One person pushes our 190 kg tool-arm trolley by this part. Take the top of the trolley's 800 mm square deck as datum; it is 158 mm above the floor. Two M12 screws come up through the deck, 500 mm apart and 22 mm in from the rear edge. We'll make a threaded foot for each screw to suit your ends; its rim will hold them 4 mm above the deck.

The grip should be 650 to 750 mm above the deck, with room for two hands, and nothing may stand out past the deck's edge. Allow for a 300 N shove at the grip, forwards or back. It's used indoors. We need 150 a year.

A single steel tube, bent twice, gives both legs and the grip without a joint at hand height. S235 bends well and takes the welds of the feet.

The tube is 40 mm across with a 3 mm wall. At 22 mm from the edge, 40 mm leaves 2 mm inside the deck's outline. The legs rise 696 mm above the feet, which puts the grip's centre 700 mm above the deck and 858 mm above the floor.

Both bends have a radius of 100 mm on the centre line, two and a half diameters. They leave 300 mm of straight grip between them, enough for two hands.

A 300 N shove puts 150 N on each leg: 150 × 0.696 = 104 N m at its foot. The section modulus is 3,003 mm³, so the stress is 35 MPa.

CAD program (build123d, mm):

```python
"""Push handle; z = 0 is at the lower ends of the legs, 4 mm above the top of the deck."""

from build123d import *

HOOP_D = 40
HOOP_WALL = 3
HOOP_SPAN = 500
HOOP_H = 700
HOOP_R = 100
HOOP_PLUG_RIM = 4

half, top = HOOP_SPAN / 2, HOOP_H - HOOP_PLUG_RIM
with BuildPart() as part:
    with BuildLine(Plane.YZ) as path:
        FilletPolyline((-half, 0), (-half, top), (half, top), (half, 0), radius=HOOP_R)
    with BuildSketch(Plane((0, -half, 0))):
        Circle(HOOP_D / 2)
        Circle(HOOP_D / 2 - HOOP_WALL, mode=Mode.SUBTRACT)
    sweep(path=path.wire())

result = part.part
```
